The lid of a tabletop watch box swings on two hinges, and this panel carries them.

Datum: x from the centre, heights from the case's underside, on the outer face.

- Side panels take the ends at x = ±166, and the top panel laps over the upper edge at height 196. Both are rebated to suit the thickness.
- The base meets the panel on a plane at height 152.0 on the outer face, falling 30° towards the front of the box.
- Hinge leaves 2 mm thick lie on the outer face and reach 25 mm up from the pin, which is level with the seam. Their 3 × 10 countersunk screws sit at x = ±93 and ±117, height 166.
- The open lid rests on the hinges' stops. A hand may push it back with 4 N, 180 mm from the pins.
- No screw may show inside.
- Yearly need: 20,000.

The screws decide the thickness. Through a 2 mm leaf they enter 8 mm, and I drill their 2 mm pilots 9 mm deep. A 9 mm board would be pierced, so the panel is 12 mm MDF and keeps 3 mm behind each hole.

The push on the open lid gives 4 N × 0.18 m = 0.72 N m, or 0.36 N m a hinge. The leaf pivots on its far end, 11 mm from the screws, so the push pulls each of its two screws with 360 / 11 / 2 = 16 N, and the lid's own weight adds about 4 N. That is light for a screw in the face of the board.

The panel is a sawn strip 332 mm long and 44 mm high outside. Its lower edge is bevelled at 30° to lie on the base, and the outer corner is broken 0.7 mm. It needs no routing: the rebates are in its neighbours. It is glued into the lid and lacquered with it.

The model, in OpenSCAD:

```openscad
// Lid back.

$fn = 96;

W = 340;
D = 180;
H = 200;
BACK = 12; // the back carries the hinges
ROUND = 4; // radius of the outer edges
SPAN = W - 2 * ROUND; // length of the panels between the sides
// the seam runs through the middle of the sides
SEAM_ANGLE = 30;
SEAM_BREAK = 0.7;
PILOT = 2;
PILOT_DEEP = 9;
HINGE_X = 105;
HINGE_HOLES_X = 12;
HINGE_HOLES_Y = 14;
eps = 0.01;

// Height of the seam between base and lid.
function seam(y) = H / 2 + (y - D / 2) * tan(SEAM_ANGLE);

// from the bevel at the seam to the square edge at the top
a = SEAM_ANGLE;
height = seam(D);
far = H - ROUND;
LID_BACK = [
    [far, 0],
    [height + SEAM_BREAK, 0],
    [height - SEAM_BREAK * sin(a), -SEAM_BREAK * cos(a)],
    [height - BACK * tan(a), -BACK],
    [far, -BACK],
];

module hinge_holes() {
    for (i = [-1, 1], j = [-1, 1])
        translate([i * HINGE_X + j * HINGE_HOLES_X, height + HINGE_HOLES_Y, -PILOT_DEEP])
            cylinder(d = PILOT, h = PILOT_DEEP + eps);
}

module back() {
    difference() {
        rotate([90, 0, 90])
            linear_extrude(SPAN, center = true)
                polygon(LID_BACK);
        hinge_holes();
    }
}

back();
```
